Each flank of a driverless pallet stacker has a steel side plate that needs a foot beside the mast. Measure x back from the mast's front, y out from the centreline and z up from the floor, in mm.
- Join the mast shoe, whose back face lies at x 110, from y 252.5 to 365 and z 34 to 79. Below z 50 the shoe is cut back as far as y 270.5.
- Carry the side plate: 6.35 thick, outer face at y 430, lower edge at z 58, running back from x 108.
- The truck's main leg has its outer face at y 252.5. Its underside is stretched with every pallet, and no weld may reach it.
- Take 3 kN downward from the plate, floor shocks included.
- Stay 30 mm or more above the floor.
- Dry indoor use; 400 a year.

The job is a short bracket between two welds, so a plain block sawn from S355 bar does it: 159.5 long across the truck, 115 along it and 22 high. Nothing needs drilling or milling.

It begins at y 270.5, level with the shoe's cut-back. That leaves 18 mm to the leg, and no weld of the sill comes near the stretched underside. The outer end is flush with the side plate's outer face at y 430, and the top at z 58 is where the plate stands.

The sill meets the shoe over 94.5 mm. With 3 kN at its middle, 57.5 mm behind the shoe, the moment is 173 N·m. The block's section of 94.5 x 22 mm has a modulus of 7,620 mm³, so the stress is 23 MPa. The plate also stands 109 mm outboard of the joint's middle and twists it with 327 N·m, about 25 MPa in shear. The fillet welds hold only the edges of that face, so they carry more. Take a 5 mm fillet along the top edge alone, with a throat of 3.5 mm: the moment pulls on it with 7.9 kN, or 24 MPa, while the twist adds 63 MPa and the load itself 9 MPa downward. Together that makes 76 MPa, where a fillet in S355 may carry about 250 MPa. The 22 mm height leaves 36 mm to the floor.

CAD program (build123d, mm):

```python
"""Sill. Here x runs from its own middle, which stands 167.5 mm behind the mast's front; y and z are as in the brief."""

from build123d import *

BODY_Y = 430  # half width
SKIRT_Z = (58, 236)
LEG_Y, LEG_W = 195, 115
LEG_OUT = LEG_Y + LEG_W / 2
SHOE_REBATE = (18, 16)  # it keeps the welds of shoe and sill off the leg's underside, which is in tension
SILL_L, SILL_H = 115, 22


def slab(x, y, z, mode=Mode.ADD):
    with Locations((x[0], y[0], z[0])):
        Box(x[1] - x[0], y[1] - y[0], z[1] - z[0], align=Align.MIN, mode=mode)


def about(width):
    return -width / 2, width / 2


with BuildPart() as sill:
    slab(about(SILL_L), (LEG_OUT + SHOE_REBATE[0], BODY_Y), (SKIRT_Z[0] - SILL_H, SKIRT_Z[0]))

result = sill.part
```
